This part ties a hopping quadrotor together. Datum: centre axis, underside of its main plane z 0. Ducts at 0/90/180/270°, 72 mm out.

- Motors: face z +2, four M2 on a 12 mm circle, 0.043 N·m; 76.2 mm propellers at z +13 to +18.5; 19 mm snap-in caps below.
- Leg bulkhead, below: four 4.8 mm posts, 44 mm out at 45° between ducts, 450 N up or 230 N down together.
- Lower shell: M2.5, 78 mm out, same lines.
- Deck and guards: screws 47 mm from each duct axis at 0 and ±100°, z +28.5.
- Grilles: screws 118.5 mm out, ±8.3. Liners: 79.8 mm outside, below.
- Battery cradle: (34, −24) and its quarter turns, z +4.7.
- Battery plug: screws 49.75 and 70.25 mm out at −45°, z +14.5.
- Glued on top: switch 9 x 9 (65 mm, 45°). Glued below: receiver (62 mm, 45°), range sensor (118 mm, 90°), contact 5 x 6 (70 mm, 225°).
- A 50 mm square board fills the centre.
- Wires: two of 3.4 mm drop from the battery plug through the plate; three of 1.6 mm leave each duct below the plate, at 154° about its axis.

2,000 a year.

The part holds four motors true in their ducts and takes 450 N from the leg, about 112 N a post. Glass-filled nylon is stiff enough for thin walls, and one moulding puts every seat in one tool.

A 1.5 mm web is the parting plane, with features standing up and hanging down from it. Each duct ring rises to z +17, with a bore of 77.8 mm that opens upward by 1°. That leaves the blades about 1.1 mm. Its wall is 1 mm at the top. Three struts carry each motor seat, one outward and two inward, with round undersides for the air.

Ribs 12.5 mm high tie duct to duct, about 7 mm outside the places where the leg's posts push. Rings 1.5 mm deep lead those posts in and centre them. The tall guard posts lean on the duct rings through 1 mm ribs. Main posts, ties and duct rings have 0.7 mm fillets at the web. A 58.4 mm square opening clears the board.

The part in CadQuery (millimetres):

```python
"""Frame. Heights count from the floor under the standing product: the brief's z 0 is FRAME_Z, 454."""

import math
import cadquery as cq

DRAFT = 0.6
DUCT_DRAFT = 1
ROOT_R = 0.7  # the fillet where a wall, rib or boss stands on a plate
PILOT, CLEAR = 1.8, 2.5  # holes for the 2.2 thread-forming screws
CONTACT_R = 70
CONTACT_BODY = (5, 6, 3)
GRILLE_BOSS, GRILLE_PAD = (118.5, 8.3), 3.2
ROTOR_R = 72
THROAT_R = 38.9
FRAME_Z, WEB_T, DUCT_TOP, DUCT_T = 454, 1.5, 471, 1
STRUTS, STRUT_W, STRUT_H = (0, 154, 206), 3, 4
KEEL_D, KEEL_END, KEEL_COLLAR = 3.6, THROAT_R - 0.4, (4.4, 33, 36)  # a strut's round underside; its collar: across, from, to
SEAT_D, SEAT_T, MOTOR_PCD = 22.4, 2, 12
CAP_D = 19
CATCH_W = 2.6
CATCH_T = 0.7
BARB = 0.5
LINER_T = 1
WIRE_NOTCH = (6, 3.8)
MOTOR_Z = FRAME_Z + SEAT_T
POST_R, POSTS = 47, (0, 100, -100)  # about a duct's axis
CORNER_R, SHELL_BOSS_R = 44, 78  # screws on the lines at 45° between the ducts
BUTTON_R = 65
DECK_Z = 483.5
DECK_T = 1
CRADLE_Z = 458.7
CRADLE_SCREW = (34, -24)
PLUG = (15.5, 8.1, 15.6)
PLUG_SCREWS = 20.5
PLUG_R = 60
PLUG_SEAT = 468.5
SWITCH_W = 9
POST_D = 4.8


def turn(angle, x=0, y=0):
    """The place at x, y after a turn about Z."""
    return cq.Location((0, 0, 0), (0, 0, 1), angle) * cq.Location((x, y, 0))


def around(r, count, start=0):
    return [turn(start + 360 * k / count, r) for k in range(count)]


def copies(feature, places):
    return cq.Workplane().newObject([feature.val().moved(place) for place in places])


def lean(height, angle=DRAFT):
    return height * math.tan(math.radians(angle))


def taper(d, root, tip, draft=DRAFT):
    """A round boss or core pin between two heights: d across at its tip, wider at its root."""
    length = abs(tip - root)
    cone = cq.Solid.makeCone(d / 2 + lean(length, draft), d / 2, length, cq.Vector(0, 0, root), cq.Vector(0, 0, tip - root))
    return cq.Workplane(obj=cone)


def rod(d, z0, z1):
    return cq.Workplane(origin=(0, 0, z0)).circle(d / 2).extrude(z1 - z0)


def pilot(mouth_z, depth):
    """The cored hole for a thread-forming screw; a depth under 0 goes down."""
    return taper(PILOT - lean(abs(depth)), mouth_z, mouth_z + depth)


def rib(x0, x1, thick, root, tip, draft=DRAFT):
    """A rib along X between two heights: thick at its tip, wider at its root."""
    grow = lean(abs(tip - root), draft)
    return (
        cq.Workplane(origin=((x0 + x1) / 2, 0, root))
        .rect(x1 - x0 + 2 * grow, thick + 2 * grow)
        .workplane(offset=tip - root)
        .rect(x1 - x0, thick)
        .loft(ruled=True)
    )


def rooted(feature, z, r=ROOT_R):
    """A rib or boss that stands at height z, with a fillet round its root."""
    plate = cq.Workplane(origin=(0, 0, z - 0.5)).box(400, 400, 1)
    root = cq.selectors.BoxSelector((-100, -100, z - 0.01), (100, 100, z + 0.01))
    return plate.union(feature).edges(root).fillet(r).cut(plate)


def panel(length, width, r):
    """A piece of the web with round corners."""
    return cq.Workplane(origin=(0, 0, FRAME_Z)).rect(length, width).extrude(WEB_T).edges("|Z").fillet(r)


def ridges(r):
    return around(r, 4, 45)


def guard_posts():
    return [turn(90 * k, ROTOR_R) * turn(a, POST_R) for k in range(4) for a in POSTS]


def plug_posts():
    return [turn(-45, PLUG_R + side * PLUG_SCREWS / 2) for side in (1, -1)]


def cradle_ears():
    return [turn(90 * k, *CRADLE_SCREW) for k in range(4)]


def seat(length, width, root, rim):
    """A low rim that places a small part of that plan; it opens outward as a lead-in."""
    outside = rib(-length / 2 - 1.3, length / 2 + 1.3, width + 2.6, root, rim)
    return outside.cut(rib(-length / 2 - 0.1, length / 2 + 0.1, width + 0.2, rim, root, 10))


web_top, outer = FRAME_Z + WEB_T, THROAT_R + lean(DUCT_TOP - FRAME_Z, DUCT_DRAFT) + DUCT_T
keel_z, (collar, start, end) = FRAME_Z + WEB_T / 2, KEEL_COLLAR
keel_start = SEAT_D / 2 - 1
strut = (
    rib(SEAT_D / 2 - 1.5, THROAT_R + 0.6, STRUT_W - 0.6, FRAME_Z, FRAME_Z + STRUT_H, 4)
    .union(cq.Workplane("YZ", origin=(keel_start, 0, keel_z)).circle(KEEL_D / 2).extrude(KEEL_END - keel_start))
    .union(cq.Workplane("YZ", origin=(start, 0, keel_z)).circle(collar / 2).extrude(end - start))
)

# a motor's seat on its three struts
catch_depth = CATCH_T + BARB + 0.2
window = cq.Workplane(origin=(-catch_depth, 0, FRAME_Z)).box(catch_depth, CATCH_W + 0.6, SEAT_T, centered=(False, True, False))
support = (
    rod(SEAT_D, FRAME_Z - 1.2, MOTOR_Z)
    .union(copies(strut, [turn(a) for a in STRUTS]))
    .cut(rod(CAP_D + 0.1, FRAME_Z - 1.2, FRAME_Z))
    .cut(rod(5, FRAME_Z, MOTOR_Z))
    .cut(copies(rod(2.2, FRAME_Z, MOTOR_Z), around(MOTOR_PCD / 2, 4, 45)))
    .cut(copies(window, around(CAP_D / 2 + 0.05, 2, 90)))  # windows for the cap's arms
)

# centres the liner
notch = cq.Workplane(origin=(0, 0, FRAME_Z - 2)).rect(6, WIRE_NOTCH[0] + 1).extrude(2)
skirt = (
    cq.Workplane(origin=(0, 0, FRAME_Z - 2))
    .circle(outer + 1.2)
    .circle(THROAT_R + LINER_T + 0.3)
    .extrude(2)
    .cut(copies(notch, [turn(STRUTS[1], outer)]))
)

frame = (
    cq.Workplane(origin=(0, 0, FRAME_Z))
    .rect(70, 70)
    .extrude(WEB_T)
    .union(copies(panel(2 * 82, 33, 4), [turn(45), turn(135)]))
    .union(copies(rod(2 * (outer + 1.6), FRAME_Z, web_top), around(ROTOR_R, 4)))
    .union(copies(panel(15, 2 * GRILLE_BOSS[1] + 7, 3.5), around(ROTOR_R + POST_R - 4, 4)))
    .cut(panel(58.4, 58.4, 6))
    .cut(copies(panel(PLUG[0] - 0.7, 13, 3), around(PLUG_R, 2, -45)))  # the battery wires pass one of these windows
    .cut(copies(rod(2 * 1.45, FRAME_Z, web_top), ridges(SHELL_BOSS_R)))
)

grille_bosses = [turn(90 * k, GRILLE_BOSS[0], side * GRILLE_BOSS[1]) for k in range(4) for side in (1, -1)]
frame = (
    frame
    .union(copies(rod(5, web_top, FRAME_Z + GRILLE_PAD), grille_bosses))
    .cut(copies(rod(CLEAR, FRAME_Z, FRAME_Z + GRILLE_PAD), grille_bosses))
)

# ties from duct to duct
tie = rooted(rib(-11.3, 11.3, 1.1, web_top, DUCT_TOP - 3), web_top)
frame = frame.union(copies(tie, [turn(45 + 90 * k, ROTOR_R / math.sqrt(2)) * turn(90) for k in range(4)]))

# the battery plug's posts stand on two ties
plug_tie = rooted(rib(-15.6, 15.6, 1, web_top, FRAME_Z + 7), web_top)
frame = (
    frame
    .union(copies(plug_tie, [turn(-45, PLUG_R + PLUG_SCREWS / 2) * turn(90)]))
    .union(copies(taper(4.4, FRAME_Z, PLUG_SEAT), plug_posts()))
    .cut(copies(pilot(PLUG_SEAT, -8), plug_posts()))
    .cut(copies(taper(2.3, FRAME_Z, PLUG_SEAT - 9), plug_posts()))
)

# the switch's seat is open toward its lead
switch_seat = seat(SWITCH_W, SWITCH_W, web_top, web_top + 1.5).cut(rib(-SWITCH_W, 0, 4, web_top + 1.5, web_top))
frame = (
    frame
    .union(copies(switch_seat, [turn(45, BUTTON_R)]))
    .union(copies(seat(*CONTACT_BODY[:2], FRAME_Z, FRAME_Z - 1.2), [turn(225, CONTACT_R)]))
)

frame = (
    frame
    .union(copies(rooted(taper(4.6, web_top, DECK_Z - DECK_T), web_top), guard_posts()))
    .union(copies(rib(outer - POST_R - 0.4, -1.6, 1, FRAME_Z, DUCT_TOP - 2), guard_posts()))
    .cut(copies(pilot(DECK_Z - DECK_T, -7), guard_posts()))
    .cut(copies(taper(2.3, FRAME_Z, DECK_Z - 9.5), guard_posts()))
)

ducts = around(ROTOR_R, 4)
frame = (
    frame
    .union(copies(rooted(taper(2 * outer, web_top, DUCT_TOP, DUCT_DRAFT), web_top), ducts))
    .cut(copies(taper(2 * THROAT_R, DUCT_TOP, FRAME_Z, DUCT_DRAFT), ducts))
    .union(copies(support, ducts))
    .union(copies(skirt, ducts))
)

# rings lead in and centre the bulkhead's posts
frame = (
    frame
    .union(copies(rod(POST_D + 2.8, FRAME_Z - 1.5, FRAME_Z), ridges(CORNER_R)))
    .cut(copies(taper(POST_D + 0.15, FRAME_Z - 1.5, FRAME_Z, 12), ridges(CORNER_R)))
    .cut(copies(rod(CLEAR, FRAME_Z, web_top), ridges(CORNER_R)))
)

# bosses for the cradle
frame = (
    frame
    .union(copies(rod(4.8, FRAME_Z - 1.5, web_top), cradle_ears()))
    .union(copies(taper(5, web_top, CRADLE_Z), cradle_ears()))
    .cut(copies(pilot(CRADLE_Z, FRAME_Z - 1.5 - CRADLE_Z), cradle_ears()))
)

result = frame
```
